The motor of a small quadcopter sits in an arm that is open underneath. Your part closes it, keeps the motor in, hides the leads and stands on a soft foot. Datum: the arm's pivot axis, heights from the table.

- Arm: flat joint at z 14.1. Beam 5 mm wide; pod 7.4 mm across at x 14.7. It offers a 1.0 mm hole at x 7.5, open upward to z 16.8, and on the pod's outer end a barb 2.2 mm wide that reaches 4.05 mm from the motor axis, top at z 15.85. The eye at the pivot has a radius of 3.8.
- Body: a lug below the beam, top at z 10.7, radius 4.5.
- Motor: 6 mm can ending at z 6.9; two 0.5 mm leads go from there to the pivot.
- Foot: neck 2.4 mm across and 0.7 long, shoulder at z 3.

A hard landing pushes up with 10 N at the foot. It's fitted once, by hand, without glue. 800,000 a year.

Closing by hand without glue calls for a snap, so the plastic must stretch: PA6, injection moulded and parted at the joint.

A peg of 1.05 mm presses into the arm's hole. At the outer end a loop snaps over the barb. Its bar must lift 0.25 mm, on legs 0.55 mm thick and 4.0 mm long. To get that length, the rim is notched 2.1 mm deep behind each leg. The legs follow the pod's curve, so their inner corners lie 0.73 mm from the axis they bend about, which strains them 3 x 0.73 x 0.25 / 4.0² = 3.4%.

PA6 fresh from the mould takes about 4% once. With notches only 0.8 mm deep the legs would be 2.7 mm long and strained 3 x 0.73 x 0.25 / 2.7² = 7.5%, nearly twice that.

The landing pushes the cup's rim against the arm, so the snap carries none of it.

A shoulder stands 0.15 mm below the can, so the cup always closes. The leads rise in a duct on the pod's inner side, 2 mm wide inside, and run on in a channel in the beam. The beam's underside is at z 10.8, 0.1 mm above the lug. The bottom is 0.7 mm thick, with a 2.4 mm hole for the foot's neck.

The model, in build123d:

```python
"""Motor cup."""

import functools
import math
from build123d import *

ARM = 14.7  # pivot to rotor axis
DRAFT = 1
CORE_DRAFT = 0.6
EYE_R = 3.8
EYE_UNDER = 10.8
BEAM_W = 5
ARM_SEAM = 14.1
ARM_WALL = 0.7
PEG_X, PEG_D, PEG_FOOT_D, PEG_TOP = 7.5, 1, 1.5, 16.7
POD_R = 3.7
LOOP_W, LOOP_GAP, LOOP_IN_R, LOOP_R = 5.2, 2.9, 3.8, 4.65  # the cup's catch
LOOP_FOOT, LOOP_BAR, LOOP_TOP, LOOP_LEG_T = 11.4, 16, 17.1, 0.55
LOOP_ROOT = 12  # the cup's rim is notched down to here behind each leg, so that the leg bends over a greater length
CUP_CREASE, CUP_UNDER, CUP_END_R, CUP_EDGE = 6.6, 3, 2.85, 0.4
DUCT_W, DUCT_OUT, DUCT_UNDER = 3.3, 5.3, 5.1
STEM_D = 2.4
MOTOR_D, MOTOR_L, MOTOR_FACE = 6, 15, 21.9
MOTOR_PLAY = 0.15  # to the cup's shoulder, so that the cup always closes
UP = (Align.CENTER, Align.CENTER, Align.MIN)
DOWN = (Align.CENTER, Align.CENTER, Align.MAX)


def lean(height, draft=DRAFT):
    return height * math.tan(math.radians(draft))


def level(z):
    return Plane.XY.offset(z)


def turned(profile, at=(0, 0)):
    """A body of revolution about a vertical axis, from (radius, height) corners."""
    with BuildPart() as body:
        with BuildSketch(Plane.XZ):
            Polygon(*profile, align=None)
        revolve(axis=Axis.Z)
    return Pos(*at) * body.part


@functools.cache
def cup_room():
    """Motor bore with its shoulder, the duct and the channel for the leads, and the notches behind the loop's legs."""
    bore_r, motor_end = MOTOR_D / 2 + 0.03, MOTOR_FACE - MOTOR_L - MOTOR_PLAY
    floor = CUP_UNDER + ARM_WALL
    with BuildPart() as room:
        add(turned([(0, floor), (CUP_END_R - ARM_WALL, floor), (bore_r - 0.35, motor_end), (bore_r, motor_end), (bore_r + lean(ARM_SEAM - motor_end, CORE_DRAFT), ARM_SEAM), (0, ARM_SEAM)], (ARM, 0)))
        with BuildSketch(level(ARM_SEAM)):
            Rectangle(ARM, BEAM_W - 2 * ARM_WALL, align=(Align.MIN, Align.CENTER))
        extrude(amount=EYE_UNDER + ARM_WALL - ARM_SEAM, taper=DRAFT)
        with BuildSketch(level(ARM_SEAM)):
            with Locations((ARM, 0)):
                Rectangle(DUCT_OUT - ARM_WALL + 0.05, DUCT_W - 2 * ARM_WALL + 0.1, align=(Align.MAX, Align.CENTER))
        extrude(amount=DUCT_UNDER + ARM_WALL - ARM_SEAM, taper=CORE_DRAFT)
        with BuildSketch(level(LOOP_ROOT)):
            with Locations((ARM, 0)):
                Circle(LOOP_IN_R)
                Rectangle(LOOP_R, LOOP_W + 0.2, align=(Align.MIN, Align.CENTER), mode=Mode.INTERSECT)
                Rectangle(2 * LOOP_R, LOOP_GAP - 0.2, mode=Mode.SUBTRACT)
        extrude(amount=ARM_SEAM - LOOP_ROOT)
    return room.part


@functools.cache
def make_motor_cup():
    """Lower half of beam and pod: it closes the way of the leads and keeps the motor in. Its inner end lies over the lower shell's lug."""
    crease_r = POD_R - lean(ARM_SEAM - CUP_CREASE, CORE_DRAFT)
    with BuildPart() as cup:
        with BuildSketch(Plane.XZ.shift_origin((ARM, 0, 0))) as profile:
            Polygon((0, CUP_UNDER), (CUP_END_R, CUP_UNDER), (crease_r, CUP_CREASE), (POD_R, ARM_SEAM), (0, ARM_SEAM), align=None)
            fillet(profile.vertices().group_by(Axis.Y)[0].sort_by(Axis.X)[-1], CUP_EDGE)
        revolve(axis=Axis((ARM, 0, 0), (0, 0, 1)))
        with BuildSketch(level(ARM_SEAM)):
            Rectangle(ARM, BEAM_W, align=(Align.MIN, Align.CENTER))
        extrude(amount=EYE_UNDER - ARM_SEAM, taper=DRAFT)
        with BuildSketch(level(EYE_UNDER + ARM_WALL)):
            with Locations((ARM, 0)):
                Rectangle(DUCT_OUT, DUCT_W, align=(Align.MAX, Align.CENTER))
        extrude(amount=DUCT_UNDER - EYE_UNDER - ARM_WALL, taper=CORE_DRAFT)
        fillet(cup.edges().filter_by(Axis.Y).group_by(Axis.Z)[0].sort_by(Axis.X)[0], ARM_WALL)
        with Locations((0, 0, ARM_SEAM)):
            Cone(EYE_R + 0.08, EYE_R + 0.03, ARM_SEAM - EYE_UNDER, align=DOWN, mode=Mode.SUBTRACT)
        add(cup_loop())
        add(cup_room(), mode=Mode.SUBTRACT)
        peg_r = PEG_D / 2 + 0.025
        add(turned([(0, EYE_UNDER), (PEG_FOOT_D / 2, EYE_UNDER), (PEG_FOOT_D / 2 - 0.05, ARM_SEAM), (peg_r, ARM_SEAM), (peg_r, PEG_TOP - 0.3), (peg_r - 0.1, PEG_TOP), (0, PEG_TOP)], (PEG_X, 0)))
        with Locations((ARM, 0, CUP_UNDER)):
            Cylinder(STEM_D / 2, ARM_WALL, align=UP, mode=Mode.SUBTRACT)
    return cup.part


def cup_loop():
    """Two thin legs and a stiff bar that snap over the arm's barb."""
    leg_r = LOOP_IN_R + LOOP_LEG_T
    with BuildPart() as loop:
        add(turned([(POD_R - 0.3, LOOP_FOOT), (leg_r - 0.3, LOOP_FOOT), (leg_r, LOOP_ROOT), (leg_r, LOOP_BAR), (LOOP_R, LOOP_BAR), (LOOP_R - 0.02, LOOP_TOP - 0.2),
                    (LOOP_R - 0.22, LOOP_TOP), (LOOP_IN_R + 0.2, LOOP_TOP), (LOOP_IN_R, LOOP_TOP - 0.4), (LOOP_IN_R, ARM_SEAM), (POD_R - 0.3, ARM_SEAM)], (ARM, 0)))
        with BuildSketch(Plane.YZ.offset(ARM)) as front:
            with Locations((0, LOOP_FOOT)):
                Rectangle(LOOP_W, LOOP_TOP - LOOP_FOOT, align=(Align.CENTER, Align.MIN))
                fillet(front.vertices().group_by(Axis.Y)[-1], 0.6)
                Rectangle(LOOP_GAP, LOOP_BAR - LOOP_FOOT, align=(Align.CENTER, Align.MIN), mode=Mode.SUBTRACT)
        extrude(amount=LOOP_R + 1, mode=Mode.INTERSECT)
    return loop.part


result = make_motor_cup()
```
